Close the gear train of a robot vacuum's right drive wheel and keep hair out. Datum: the swinging arm's pivot, x toward the wheel axle, y down, z outboard from the case's inner face.

The ABS case ends at z = 10 with a 1.8 mm wall, on radii 15, 11.5, 13.4, 15.9 and 17.3 about shafts at (0, 0), (10, -0.9), (22.3, -3.1), (35.4, 5.4) and (52, 0). The middle three are fixed 2 mm pins ending at z = 13.2; their gears end at 11.6. The last is the axle: its 5 mm bore, open at z = 11.6, needs an outer bearing here for 13 N at 70 rpm, 27 N stalled.

The case has 1.75 mm holes at (20, 11.5), (35.5, -13) and (63.8, 13.4). The arm swings in an 8.3 mm bearing on the pivot, z 15.5 to 19.5. A spring hooks over a 4 mm peg at (0, -24), which ends at z = 10; the hook must stay on. Over the axle, at (52, -17.3), a 1.6 mm rib of the top shell rests on the cover's rim from z = 11.6 outward and stops the loaded arm. 60,000 a year.

The cover has to hold three gear pins and carry two bearings, so I mould it in one piece in ABS, like the case.

It follows the case's outline from z = 10 to 14.5, with a 2 mm floor that backs the rim where the arm's stop rests. A lip reaches 1.5 mm into the case with 0.15 mm of play; it centres the cover and gives hair a corner to turn.

Bosses end at z = 11.75, which leaves the gears 0.15 mm at this end, and 2.05 mm holes take the pins. A 4.8 mm spigot enters the axle's bore. Stalled, 27 N about 2.2 mm from its root gives 59 N mm on a section of 10.4 mm³, or 6 MPa. It is cored from outside, so the plastic does not sink there.

An 8 mm trunnion to z = 20, cored 4 mm, runs in the pivot bearing. A 2 mm plate closes the end of the spring's peg. Three 2.2 mm thread-forming screws pass through 2.5 mm holes, their heads sunk 0.9 mm.

CAD program (FreeCAD, mm):

```python
"""Right gearcase cover."""

import math
import FreeCAD as App
import Part
from FreeCAD import Vector

O = (0, 0)
THIN = 2
DRAFT = 0.6
CLEAR_S = 2.5
PIN_SEAT = 2.05
END_PLAY = 0.15
WHEEL_STAGES = [(0.5, 12, 28), (0.5, 12, 38), (0.6, 12, 40), (0.7, 12, 38)]
ARM = 52
CASE_X = 112
CASE_DEEP, CASE_SEAM, CASE_WALL, CASE_R = 12.5, 10, 1.8, [15, 11.5, 13.4, 15.9, 17.3]  # outline round each of the five shafts
CASE_SCREWS = [(20, -11.5), (35.5, 13), (63.8, -13.4)]
GEAR_Z = 2.8
GEAR_L = 8.8
GEAR_PIN_Z = 1.2
GEAR_PIN_L = 12
TRUNNION_D = 8
TRUNNION_X = (127.5, 131.5)
SPIGOT = 4.8
MAST = 24


def lean(height, angle=DRAFT):
    return height * math.tan(math.radians(angle))


def polar(r, angle, about=O):
    return about[0] + r * math.cos(math.radians(angle)), about[1] + r * math.sin(math.radians(angle))


def heading(a, b):
    return math.degrees(math.atan2(b[1] - a[1], b[0] - a[0]))


def centres(stage):
    return stage[0] * (stage[1] + stage[2]) / 2


def apex(a, to_a, b, to_b):
    """The point at these distances from a and b, to the left of the way from a to b."""
    span = math.dist(a, b)
    return polar(to_a, heading(a, b) + math.degrees(math.acos((to_a**2 + span**2 - to_b**2) / (2 * to_a * span))), a)


FIRST, THIRD = polar(centres(WHEEL_STAGES[0]), 5), polar(centres(WHEEL_STAGES[3]), 198, (ARM, 0))
WHEEL_SHAFTS = [O, FIRST, apex(FIRST, centres(WHEEL_STAGES[1]), THIRD, centres(WHEEL_STAGES[2])), THIRD, (ARM, 0)]


def turned(at, r0, r1, z0, z1):
    """An upright cylinder or cone, of radius r0 at z0 and r1 at z1."""
    if z1 < z0:
        r0, r1, z0, z1 = r1, r0, z1, z0
    base, up = Vector(at[0], at[1], z0), Vector(0, 0, 1)
    if abs(r1 - r0) < 1e-9:
        body = Part.makeCylinder(r0, z1 - z0, base, up)
    else:
        body = Part.makeCone(r0, r1, z1 - z0, base, up)
    # the seam points at the third shaft, so it stays inside the case outline
    return body.rotated(base, up, heading(at, THIRD))


def post(at, d, z0, z1, taper=0):
    """A round boss or hole, d across at z0."""
    return turned(at, d / 2, d / 2 - lean(abs(z1 - z0), taper), z0, z1)


def pilot(at, d, z0, z1, taper=DRAFT):
    """A cored hole for a thread-forming screw, a pin or a bush, with a lead-in at z0."""
    z = z0 + math.copysign(0.3, z1 - z0)
    return [turned(at, d / 2 + 0.3, d / 2, z0, z), post(at, d, z, z1, taper)]


def join(shapes):
    return shapes[0].multiFuse(shapes[1:]).removeSplitter()


def case_plan(grow, z0, z1, taper=0):
    return [post(at, 2 * (r + grow), z0, z1, taper) for at, r in zip(WHEEL_SHAFTS, CASE_R)]


def pad_wire(z, inset):
    """The flat pad behind the axle; its inner side lies within the case."""
    up = Vector(0, 0, 1)
    left = Part.Arc(Part.Circle(Vector(ARM + 3.8, -17, z), up, 0.8 - inset), math.radians(150), math.radians(270))
    right = Part.Arc(Part.Circle(Vector(ARM + 14, -15.8, z), up, 2 - inset), math.radians(270), math.radians(360))
    corner = Vector(ARM + 16 - inset, -3, z)
    return Part.Wire([
        left.toShape(),
        Part.LineSegment(left.EndPoint, right.StartPoint).toShape(),
        right.toShape(),
        Part.LineSegment(right.EndPoint, corner).toShape(),
        Part.LineSegment(corner, left.StartPoint).toShape(),
    ])


def case_outline(z0, z1):
    """The gearcase with its screw lugs and the flat pad behind the axle."""
    lugs = [post(at, 6, z0, z1, DRAFT) for at in CASE_SCREWS[:2]]
    pad = Part.makeLoft([pad_wire(z0, 0), pad_wire(z1, lean(z1 - z0))], True, True)
    return join(case_plan(0, z0, z1, DRAFT) + lugs + [pad])


def mast_plate():
    points = [(-6, 12), (6, 12), (3.4, MAST + 3.6), (-3.4, MAST + 3.6), (-6, 12)]
    plate = Part.Face(Part.makePolygon([Vector(x, y, CASE_SEAM) for x, y in points])).extrude(Vector(0, 0, THIN))
    corners = [e for e in plate.Edges if e.BoundBox.ZLength > THIN / 2 and e.CenterOfMass.y > MAST]
    return plate.makeFillet(3, corners)


def gearcase_cover():
    face, gear_top = CASE_DEEP + THIN, GEAR_Z + GEAR_L + END_PLAY
    axle = (ARM, 0)
    cover = join([case_outline(CASE_SEAM, face), mast_plate()])
    lip = join(case_plan(-CASE_WALL - 0.15, CASE_SEAM - 1.5, CASE_SEAM))  # a lip that locates it and keeps hair out
    cover = join([cover, lip])
    cover = cover.cut(join(case_plan(-CASE_WALL - 1.1, CASE_SEAM - 1.5, CASE_DEEP, 1.5)))
    bosses = [post(at, 5, gear_top, CASE_DEEP) for at in WHEEL_SHAFTS[1:4]] + [post(axle, 9, gear_top, CASE_DEEP)]
    cover = join([cover] + bosses)
    # outer bearing of the axle, greased like the gears
    spigot = join([
        turned(axle, SPIGOT / 2, SPIGOT / 2 - 0.05, gear_top, 8),
        turned(axle, SPIGOT / 2 - 0.05, SPIGOT / 2 - 0.5, 8, 7.5),
    ])
    cover = join([cover, spigot])
    trunnion = join([
        post(O, 12, face, TRUNNION_X[0] - 0.3 - CASE_X),
        post(O, TRUNNION_D, face, TRUNNION_X[1] + 0.5 - CASE_X, DRAFT),
    ])
    cover = join([cover, trunnion])
    holes = [post(O, 4, TRUNNION_X[1] + 0.5 - CASE_X, face, 1), post(axle, 2.2, face, 9.5, 1)]
    for at in WHEEL_SHAFTS[1:4]:
        holes += pilot(at, PIN_SEAT, gear_top, GEAR_PIN_Z + GEAR_PIN_L + 0.2, 0)
    for at in CASE_SCREWS:
        holes += [post(at, CLEAR_S, CASE_SEAM, face, -1), post(at, 4.4, face - 0.9, face)]
    for hole in holes:
        cover = cover.cut(hole)
    return cover.removeSplitter()


part = gearcase_cover()

result = part.mirror(Vector(0, 0, 0), Vector(0, 1, 0))
Part.show(result)
```
